This gear takes the drive from a buggy's motor pinion to its centre shaft. Five are made a year. Lengths start at the shim that the gear's rear face runs against.

- The brass pinion has 17 teeth of module 0.6 and 20° pressure angle, at a centre distance of 22.5 mm. Its teeth lie between 0 and 5 mm.
- The shaft is 5 mm in diameter, with a 2 × 8 mm cross pin at 8 mm.
- A hood leaves a radius of 19.8 mm round the teeth. From 5.6 mm on, its front wall leaves a radius of only 5 mm.
- The shaft torque is 0.47 N·m at motor stall, at up to 3,400 rpm without load.
- It runs dry, near people, so it should be quiet.

A centre distance of 22.5 mm at module 0.6 makes 75 teeth in all, so this gear has 58 and a tip diameter of 36 mm. That stays 1.8 mm inside the hood.

Acetal runs dry and quietly against a metal pinion. The blank is turned and its teeth hobbed, which holds a truer pitch than printing. The teeth are 5 mm wide, like the pinion's. At stall they carry 0.47 / 0.0174 = 27 N, about 21 MPa at the root.

The pin presses harder than the teeth do. Its ends bear on the hub with about 72 N each over 3 mm², or 24 MPa, which acetal stands for a short stall. The hub is 8.4 mm across to pass the hood's wall, and ends at 11 mm, so there is material on both sides of the pin. The bore is 5.03 mm with a lead-in at the far end.

CAD program (CadQuery, mm):

```python
"""Spur gear."""

from math import acos, cos, pi, radians, sin, tan
import cadquery as cq

LEAD = 0.3
SHAFT_D = 5
SPUR_MODULE = 0.6
SPUR_TEETH = 58
SPUR_W = 5
SPUR_HUB_D, SPUR_L, SPUR_PIN_AT = 8.4, 11, 8
SPUR_BACKLASH = 0.05


def mirrored(half):
    """A whole outline from the corners of its half at positive first coordinates."""
    return [*half, *((-u, v) for u, v in reversed(half))]


def flank(module, teeth, pressure, tip, root, thinning):
    """Root, start of the involute, pitch point and tip of a tooth that points along y."""
    pitch_r = module * teeth / 2
    base_r, root_r = pitch_r * cos(radians(pressure)), pitch_r - root * module
    points = []
    for r in (root_r, max(base_r, root_r + module / 4), pitch_r, pitch_r + tip * module):
        roll = acos(min(base_r / r, 1))
        half = (pi * module / 2 - thinning) / (2 * pitch_r) + tan(radians(pressure)) - radians(pressure) - tan(roll) + roll
        points.append((r * sin(half), r * cos(half)))
    return points


def turned(points, angle):
    c, s = cos(radians(angle)), sin(radians(angle))
    return [(x * c - y * s, x * s + y * c) for x, y in points]


def spur_teeth(teeth):
    one = mirrored(flank(SPUR_MODULE, teeth, 20, 1, 1.25, SPUR_BACKLASH))
    rim = [turned(one, 360 * k / teeth - 90) for k in range(teeth)]
    outline = cq.Workplane("XY").moveTo(*rim[-1][7])
    for p in rim:
        outline = (
            outline.lineTo(*p[0])
            .lineTo(*p[1])
            .threePointArc(p[2], p[3])
            .lineTo(*p[4])
            .threePointArc(p[5], p[6])
            .lineTo(*p[7])
        )
    return outline.close()


pin_hole = (
    cq.Workplane("YZ", origin=(0, 0, SPUR_PIN_AT))
    .circle(2 / 2)
    .extrude(SPUR_HUB_D, both=True)
)

result = (
    spur_teeth(SPUR_TEETH)
    .extrude(SPUR_W)
    .union(cq.Workplane("XY").circle(SPUR_HUB_D / 2).extrude(SPUR_L))
    .faces(">Z")
    .workplane(origin=(0, 0, SPUR_L))
    .cskHole(SHAFT_D + 0.03, SHAFT_D + 0.03 + 2 * LEAD, 90)
    .cut(pin_hole)
)
```
